A long idle roller hangs between the two bent skirts of a sheet-metal deck. It needs a fixed axle at each end, 800 a year in all.

Use the skirt's inner face as datum and measure inward. An M6 screw comes through a 6.6 mm hole in the skirt. The roller's end face is at 8 mm. Inside the roller sits a sealed bearing, 10 × 22 × 6 mm, from 9 to 15 mm, with an inner ring 13.8 mm across. Behind it the roller's bore is 20 mm.

The distance between the skirts varies with the bends. Each end must give 0.6 mm either way, and the bearings must not be squeezed. Belts press on the roller with up to 200 N at each end. The axle has to be held while the screw is tightened, with the roller already in place. Dry, dusty air.

The bends' scatter decides the lengths. The shoulder stands at 8.4 mm and the circlip groove starts at 15.6 mm, so the 6 mm bearing has 0.6 mm free on each side and slides on a 10 mm seat with a light sliding fit.

The axle's inner end is hidden in the roller, so a key cannot reach it. Two flats, 10 mm apart and 7 mm long, start at the skirt instead. A thin spanner fits them through the gap beside the roller, which is 7.4 mm even when the roller has floated outward.

The body is 12 mm across, clear of the bearing's outer ring. Bending at the skirt is 200 × 12 = 2,400 N mm. Counting only a 10 mm circle within the flats, less the M6 thread, gives 28 MPa. Free-cutting steel is ample; it is turned, then zinc plated with the seat masked.

The part in CadQuery (millimetres):

```python
"""Snub axle. The skirt's inner face is at z = 0, and inward is -z; PLATE_X is the middle of the bearing."""

import math
import cadquery as cq

JOURNAL_SLIP = 0.01  # play of a standing inner ring: the middle of g6
BEARINGS = {"626": (6, 19, 6, 10.2), "6900": (10, 22, 6, 13.8), "6001": (12, 28, 8, 17.1), "6002": (15, 32, 9, 20.4), "6805": (25, 37, 7, 28.8)}  # bore, outside, width, inner ring
SHAFT_CLIPS = {8: (0.8, 7.6, 3.2, 1.5), 10: (1, 9.6, 3.3, 1.8), 15: (1, 14.3, 3.6, 2.2), 25: (1.2, 23.9, 4.4, 3)}  # DIN 471: thickness, groove, lug, back
PLATE_X = -12
AXLE_D = 12
SNUB_FLOAT, SNUB_FLATS = 0.6, (10, 7)  # end play at each axle, for the scatter of the deck's bends


def profile(*corners):
    """A turned section from corners (diameter, z) or (diameter, z, chamfer): up the outside, then down the inside."""
    points = []
    for k, (d, z, *c) in enumerate(corners):
        for other in (corners[k - 1], corners[(k + 1) % len(corners)]) if c else ():
            f = c[0] / math.hypot((other[0] - d) / 2, other[1] - z)
            points.append((d + (other[0] - d) * f, z + (other[1] - z) * f))
        if not c:
            points.append((d, z))
    return points


def turned(section):
    return (
        cq.Workplane("XZ")
        .polyline([(d / 2, z) for d, z in section])
        .close()
        .revolve(360, (0, 0), (0, 1))
    )


def slip(name):
    return BEARINGS[name][0] - JOURNAL_SLIP


def clip_groove(d, z, way=1, fit=0):
    """The four corners of a circlip's groove on a shaft, beside the face at z."""
    t, root = SHAFT_CLIPS[d][:2]
    low, high = sorted((z, z + way * (t + 0.1)))
    return (d + fit, low), (root, low), (root, high), (d + fit, high)


AXLE_TIP, AXLE_TAP = 5.5, 11
SNUB_SHOULDER, SNUB_CLIP, SNUB_TIP = PLATE_X + 3 + SNUB_FLOAT, PLATE_X - 3 - SNUB_FLOAT, PLATE_X - AXLE_TIP - SNUB_FLOAT
SNUB_AXLE_SECTION = profile((5, SNUB_TIP), (slip("6900"), SNUB_TIP, 0.4), *clip_groove(10, SNUB_CLIP, -1, -JOURNAL_SLIP), (slip("6900"), SNUB_SHOULDER),
                            (AXLE_D, SNUB_SHOULDER), (AXLE_D, 0, 0.3), (6, 0), (6, -AXLE_TAP), (5, -AXLE_TAP))


def make_snub_axle():  # the roller's bearing floats between its shoulder and its circlip
    return with_flats(SNUB_AXLE_SECTION, SNUB_FLATS, 0)


def with_flats(section, flats, top):
    """A turned piece with two spanner flats below top."""
    cutters = (
        cq.Workplane("XY", origin=(0, 0, top))
        .pushPoints([(side * (flats[0] / 2 + 2), 0) for side in (1, -1)])
        .rect(4, 2 * flats[0])
        .extrude(-flats[1])
    )
    return turned(section).cut(cutters)


result = make_snub_axle()
```
